A folding drone arm swings on this pin, 90° down and back, by hand at every set-up.

- Datum: the middle of the hinge. Two fixed cheeks, each 2.5 mm thick, have their inner faces at ±10 mm and outer faces at ±12.5 mm.
- Between them turn the arm's two walls, also 2.5 mm thick, with outer faces at ±9.95 mm.
- All four have reamed 4.00 mm holes.
- A hard landing puts 307 N across the hinge, shared by both sides. The arm's length multiplies any play about twentyfold.
- It must come out sideways in the field with hand tools, and must not work loose in flight.
- Damp grass, dust, occasional grease.
- 1,600 a year.

Play matters more than strength here, so the pin is turned from stainless 420, hardened and ground to 3.97 mm. That leaves 0.03 mm in the reamed holes. The steel resists damp and the hard surface resists wear.

Each side carries 154 N across 2.55 mm, from the middle of the arm's wall to the middle of the cheek. Bending is 154 × 2.55 / 6.14 mm³ = 64 MPa, far below what the hardened steel bears.

A head or a thread would fix the pin from one side only or could shake loose. Instead both ends have a groove, 3.2 mm in diameter and 0.65 mm wide, for a standard E-clip. Taking off one clip frees the pin. The grooves start 0.2 mm outside the cheeks, so they lie clear of the bending. With 0.8 mm beyond each groove the pin is 28.3 mm long. Its ends are chamfered 0.3 mm to find the holes.

CAD program (build123d, mm):

```python
"""Pivot pin."""

from build123d import *

LEAD_IN = 0.3
BRACKET_W = 25
PIVOT_D = 4
PIN_PLAY = 0.03
PIN_D = PIVOT_D - PIN_PLAY
PIN_END, END_PLAY = 0.8, 0.2  # beyond a groove, and beside a cheek
PIN_GRIP = BRACKET_W + 2 * END_PLAY
GROOVE_D = 3.2
GROOVE_W = 0.65
FROM_X = (Align.MIN, Align.CENTER)
grip = PIN_GRIP

with BuildPart() as pin:
    Cylinder(PIN_D / 2, grip + 2 * (GROOVE_W + PIN_END))
    chamfer(pin.edges().filter_by(GeomType.CIRCLE), LEAD_IN)
    with BuildSketch(Plane.XZ):
        with Locations(*[(GROOVE_D / 2, end * (grip + GROOVE_W) / 2) for end in (-1, 1)]):
            Rectangle(PIN_D, GROOVE_W, align=FROM_X)
    revolve(axis=Axis.Z, mode=Mode.SUBTRACT)

result = pin.part
```
